- Joins one end of a breaker's box, 250 mm wide, to the channel foot below it, and closes that end of the box's open floor.
- Positions: distance from the box's end, then from its centre line.
- Above: M6 rivet nuts at (10, 0), (10, ±115), (63, ±115) and (80, ±70). Their heads stand 1.5 mm proud, in a foam gasket of 2 mm. The two at 80 mm sit in a steel bar that lies loose across the floor's opening, from 70 to 110 mm, and is held only by the bolts of this plate and of the floor cover.
- Below: the foot's top flange, steel, from 26 to 54 mm, running right across the box. From 46 mm on it is the bend, which curves away from the plate.
- Beside it: a floor cover that starts at 91 mm and must come off while the breaker stands on its feet.
- Load: half the breaker, at most 90 kg. With lines on one side only, also half the pull of three, 750 N, level and across the box, 849 mm above the plate's underside.
- Rain and frost, -40 to +40 °C; box to IP54.
- 1,200 a year are needed.

The lines' pull decides this plate, not the weight. 750 N x 0.849 m = 637 N·m tries to tip the box; across bolts 230 mm apart that is 2.8 kN a side, or 1.4 kN for each of two M6 bolts.

Those bolts stand 16 and 17 mm beside the flat of the foot's flange, so their pull bends the sheet between bolt and flange. I therefore take S355 rather than mild steel, 3 mm thick. It is laser-cut flat, tumbled, welded to the foot and powder-coated with it.

The plate is 90 x 250 mm. It covers the full width of the box and ends 1 mm short of the floor cover, which can then be taken off without touching the feet. Seven 6.6 mm holes match the rivet nuts: five in the box's rim, and two along the inner edge, which would otherwise lift off its gasket. The plate is drawn tight on the nuts' heads, so these set the squeeze of the foam and the bolts stay tight.

The part in CadQuery (millimetres):

```python
"""Foot plate. x and y count from the middle of the box, whose end is at x = 480; z = 0 is the plate's underside."""

import cadquery as cq

SIDES = (-1, 1)
CLEAR = {3: 3.4, 4: 4.5, 5: 5.5, 6: 6.6, 8: 9, 10: 11}  # clearance holes
BOX_L = 960
BOX_W = 250
END, FACE = BOX_L / 2, BOX_W / 2
BASE_T = 3
RIM_W = 20
RIM_X, RIM_Y = END - RIM_W / 2, FACE - RIM_W / 2
BASE_END = 390
FOOT_BOLT_X = 417
BAR_BOLT_Y = 70
FOOT_HOLES = [(x, s * RIM_Y) for x in (FOOT_BOLT_X, RIM_X) for s in SIDES] + [(RIM_X, 0)]
BAR_HOLES = [(BASE_END + RIM_W / 2, s * BAR_BOLT_Y) for s in SIDES]

plate = (
    cq.Workplane("XY", origin=((BASE_END + END) / 2, 0, 0))
    .rect(END - BASE_END, BOX_W)
    .extrude(BASE_T)
    .edges("|Z")
    .fillet(3)
    .faces(">Z")
    .workplane(origin=(0, 0, 0))
    .pushPoints(FOOT_HOLES + BAR_HOLES)
    .hole(CLEAR[6])
)

result = plate
```
